This part joins the two halves of a floating spherical robot and carries its lamps in sewage. Radii are from the hull's axis; 5 a year.

- Bowl flange: to radius 244, 1.7 mm below, sealed by a 450 x 5 O-ring at 20 to 25 % squeeze. Twelve M4 screws at radius 236.
- Dome: flat seal from radius 226 to 244. Twelve 7 mm press-fit sleeves at radius 236, midway between the M4s; the first is 11.25° anticlockwise from the lifting eye, seen from above.
- Eight lamps, 45° apart, 48 wide, backs at radius 248. Each rests on its first 11 mm; the rest reaches down through to radius 287. M3 screws 5.5 out from the back, 20 each side.
- Under each lamp, a plate on four M3 threads: 2 out and 35 each side, 30 out and 41.5 each side.
- Lifting eye: M4 screws at radii 253 and 267, midway between two lamps; 300 N any way in its radial plane, 27.5 above the top.
- Fends off walls before thrusters reaching radius 247; under 680 across.
- Hands and 4 mm leads pass through.

Everything meets in one flat plane, so this is a flat plate: 5 mm 6061-T6, laser-cut and anodised, 600 mm across with a 424 mm bore. The groove, edges and small holes are machined after cutting and before anodising, so that no bare metal meets the sewage.

The groove is 2.1 deep. With the 1.7 gap the 5 mm cord has 3.8, a squeeze of 24 %, and 2.9 of plate remains above it. Its inner wall is at radius 225, so water presses the cord against it. Its outer wall at 231.2 leaves 1.3 to the sleeve holes.

Eight 32 x 49 windows let the lamps through and leave over 8 mm of rim outside. Sixteen 40 x 24 slots take fingers and leads; a whole hand passes only through the bore, with the dome off. The two beside the lifting eye leave a 24.7 mm strip, of which a screw hole takes 4.5. The 300 N pull bends it with at most 10.2 N m, and 10,200 / 84 gives about 120 MPa, against a yield near 240. Edges at rim, bore and slots are broken by 0.4 for hands and cable jackets.

The model, in CadQuery:

```python
"""Ring."""

import math
import cadquery as cq


def sin(degrees):
    return math.sin(math.radians(degrees))


def cos(degrees):
    return math.cos(math.radians(degrees))


def polar(radius, degrees):
    return radius * cos(degrees), radius * sin(degrees)


CLEAR = {2: 2.4, 2.5: 2.9, 3: 3.4, 4: 4.5, 5: 5.5}
BOLT_R, BOLTS, BOLT_START = 236, 12, 11.25
DOME_BOLTS = [BOLT_START + k * 360 / BOLTS for k in range(BOLTS)]
BOWL_BOLTS = [a + 180 / BOLTS for a in DOME_BOLTS]
BOWL_RING = (450, 5)
BOWL_GROOVE_W = 6.2
BOWL_GROOVE_DEPTH = 2.1
SLEEVE_SEAT = 7
RING_R, RING_BORE_R, RING_T, RING_EDGE = 300, 212, 5, 0.4
SLOT_R, SLOT_L, SLOT_W, SLOT_ANGLE = 265, 40, 24, 15.5  # a slot on each side of each lamp
LUG_R = 260
LUG_SCREW_X = 7
LAMPS, LAMP_START = 8, -67.5
LAMP_ANGLES = [LAMP_START + k * 360 / LAMPS for k in range(LAMPS)]
LAMP_R = 248  # to the finned back
LAMP_W = 48
LAMP_SEAT = 11
LAMP_WINDOW_L, LAMP_WINDOW_PLAY = 32, 0.5  # the opening in the ring
LAMP_SCREWS = [(-20, -5.5), (20, -5.5)]
TIE_SCREWS, HEAT_PLATE_SCREWS = [(-41.5, -30), (41.5, -30)], [(-35, -2), (35, -2)]


def on_bolt_circle(angles):
    return [polar(BOLT_R, a) for a in angles]


def lamp_place(azimuth):
    """On the ring's underside, at the middle of a lamp's back; y points to the hull's axis."""
    return cq.Location((0, 0, 0), (0, 0, 1), azimuth + 90) * cq.Location((0, -LAMP_R, 0))


def lamp_holes(screws):
    return [
        (lamp_place(a) * cq.Location((x, y, 0))).toTuple()[0][:2]
        for a in LAMP_ANGLES
        for x, y in screws
    ]


RING_TIE_HOLES = lamp_holes(TIE_SCREWS + HEAT_PLATE_SCREWS)
RING_LAMP_HOLES = lamp_holes(LAMP_SCREWS)
RING_LUG_HOLES = [(LUG_R - LUG_SCREW_X, 0), (LUG_R + LUG_SCREW_X, 0)]


def ring_outline():
    """The edges that hands and leads meet."""
    outline = cq.Workplane("XY").circle(RING_R).circle(RING_BORE_R)
    for side in (-1, 1):
        outline = outline.polarArray(
            SLOT_R, LAMP_START + side * SLOT_ANGLE, 360, LAMPS
        ).slot2D(SLOT_L, SLOT_W, 90)
    return outline


def lamp_windows():
    return (
        cq.Workplane("XY")
        .polarArray(
            LAMP_R + LAMP_SEAT - LAMP_WINDOW_PLAY + LAMP_WINDOW_L / 2, LAMP_START, 360, LAMPS
        )
        .rect(LAMP_WINDOW_L, LAMP_W + 2 * LAMP_WINDOW_PLAY)
        .extrude(RING_T)
        .edges("|Z")
        .fillet(1)
    )


def seal_groove():
    """The O-ring sits on its inner wall, where the water presses it."""
    return (
        cq.Workplane("XY")
        .circle(BOWL_RING[0] / 2 + BOWL_GROOVE_W)
        .circle(BOWL_RING[0] / 2)
        .extrude(BOWL_GROOVE_DEPTH)
    )


ring = (
    ring_outline()
    .extrude(RING_T)
    .faces("|Z")
    .edges()
    .chamfer(RING_EDGE)
    .cut(lamp_windows())
    .cut(seal_groove())
    .pushPoints(on_bolt_circle(DOME_BOLTS))
    .circle(SLEEVE_SEAT / 2)
    .cutThruAll()
    .pushPoints(on_bolt_circle(BOWL_BOLTS))
    .circle(4 / 2)
    .cutThruAll()
    .pushPoints(RING_TIE_HOLES)
    .circle(3 / 2)
    .cutThruAll()
    .pushPoints(RING_LAMP_HOLES)
    .circle(CLEAR[3] / 2)
    .cutThruAll()
    .pushPoints(RING_LUG_HOLES)
    .circle(CLEAR[4] / 2)
    .cutThruAll()
)

result = ring
```
